- Number: 900 a year, three for each robot.
- It is the rotor shaft of a servo motor. Datum: the motor's mounting face, z = 0, with the driven end at −z.
- Driven end: gears, shrunk on, with a bore 0.03 to 0.06 mm under 35 mm and a keyway for a 10 × 8 × 32 mm key, from z = −6 to −55.
- Front bearing 6208 (40 mm bore): z = 6 to 24. A lip seal runs on 40 mm in front of it.
- Rotor core: 45 mm bore, z = 34 to 132, shrunk on.
- Brake disc: 30 mm bore, z = 160 to 183, 8 × 7 × 20 mm key.
- Rear bearing 6205 (25 mm bore): z = 184 to 199.
- Encoder: 12 mm bore, z = 207 to 225.
- Speed up to 3,000 rpm. Torque 28 N m, 71 N m at peak. One of the gears also pushes sideways with 1.5 kN at z = −48.

Everything on this shaft must slide on from one end or the other, so the diameters fall both ways from a 48 mm collar between z = 24 and 34. The front bearing comes against the collar from the front, the rotor from the rear. Behind the rotor the shaft steps down through 34, 30, 25 and 12 mm, so each part passes the seats behind its own.

C45 bar is strong enough unhardened. At the step to 35 mm, 1.5 kN at 42 mm bends it with 63,000 / 4,209 = 15 MPa. Peak torque adds 16 × 71,000 / (π × 30³) = 13 MPa, taking the shaft as 30 mm to allow for the 5 mm keyseat.

Only the seal's track needs hardening. At 3,000 rpm the lip runs at π × 0.04 × 50 = 6.3 m/s, which calls for about 55 HRC; plain C45 has under 20, so the lip would groove it and let grease through toward the brake. The track is therefore induction-hardened to 55 HRC from z = −5 to 3, ahead of grinding.

The shaft is turned, keyseated for gear and brake, hardened under the seal, and ground between centres, so that bearings, rotor and encoder share one axis. That takes a centre hole at both ends: the encoder's stub has room for one 4 mm wide, and the driven end, which is thicker, has a 60° centre 8.5 mm wide with a 4 mm pilot bore. The rotor's seat is 0.03 mm over size for the shrink fit.

The model, in CadQuery:

```python
"""Main motor shaft. The seal's track, z = -5 to 3, is induction-hardened to 55 HRC before grinding."""

import cadquery as cq

TIGHT = 0.03  # shrink fit of a keyed gear or a rotor, ground on both sides
SNUG = 0.02  # interference of a bearing's rings (m5, N7), and play of a pin (g6)
LIGHT = 0.012  # interference of a small bearing's inner ring (k5)
EDGE = 0.5

# Parallel keys to DIN 6885 A: wide, long, sunk
KEY_8 = (8, 20, 4)
KEY_10 = (10, 32, 5)
B6205_BORE = 25
B6208_BORE = 40
FLANGE_THICK, HOUSING_END = 20, 190
REGISTER = 4
SHIELD_BOSS = 6
FRONT_BEARING_END = FLANGE_THICK + REGISTER
REAR_BEARING_WIDE = 15
SHAFT_SHOULDER = -6
BRAKE_FACE = HOUSING_END - SHIELD_BOSS
BRAKE_HUB_LONG = 24
ENCODER_STUB = 12
SHAFT_END = 226

ROTOR_SEAT = 45
SHAFT = 35
REACH = 55
BRAKE_SEAT = 30
STACK_FROM, STACK_TO = 34, 132


def step(d, start, end, chamfered):
    """A length of the shaft, with a chamfer on its free ends."""
    return (
        cq.Workplane("XY", origin=(0, 0, start))
        .circle(d / 2)
        .extrude(end - start)
        .faces(chamfered)
        .edges()
        .chamfer(EDGE)
    )


def key_seat(key, d, z):
    """On its shaft the key lies along z, on the +x side."""
    wide, long, sunk = key
    floor = cq.Plane(origin=(d / 2 - sunk, 0, z), xDir=(0, 0, 1), normal=(1, 0, 0))
    return cq.Workplane(floor).slot2D(long, wide).extrude(sunk + 1)


def revolved(corners):
    return cq.Workplane("XZ").polyline(corners).close().revolve(360, (0, 0, 0), (0, 1, 0))


brake_hub_from = BRAKE_FACE - BRAKE_HUB_LONG
rear_bearing_end = BRAKE_FACE + REAR_BEARING_WIDE

spindle = (
    step(SHAFT, -REACH, SHAFT_SHOULDER, "<Z")
    .union(step(B6208_BORE + LIGHT, SHAFT_SHOULDER, FRONT_BEARING_END, "<Z"))
    .union(step(ROTOR_SEAT + 3, FRONT_BEARING_END, STACK_FROM, "<Z or >Z"))
    .union(step(ROTOR_SEAT + TIGHT, STACK_FROM, STACK_TO, ">Z"))
    .union(step(BRAKE_SEAT + 4, STACK_TO, brake_hub_from, ">Z"))
    .union(step(BRAKE_SEAT, brake_hub_from, BRAKE_FACE, ">Z"))
    .union(step(B6205_BORE + LIGHT, BRAKE_FACE, rear_bearing_end, ">Z"))
    .union(step(ENCODER_STUB - SNUG, rear_bearing_end, SHAFT_END, ">Z"))
)

spindle = spindle.cut(key_seat(KEY_10, SHAFT, (SHAFT_SHOULDER - REACH) / 2))
spindle = spindle.cut(key_seat(KEY_8, BRAKE_SEAT, BRAKE_FACE - BRAKE_HUB_LONG / 2))

spindle = spindle.cut(revolved([(0, SHAFT_END - 3.5), (2, SHAFT_END), (0, SHAFT_END)]))  # centre hole
spindle = spindle.cut(
    revolved([(0, -REACH), (4.25, -REACH), (2, 3.9 - REACH), (2, 7.4 - REACH), (0, 8.6 - REACH)])
)  # the driven end's centre hole, with its pilot bore

result = spindle
```
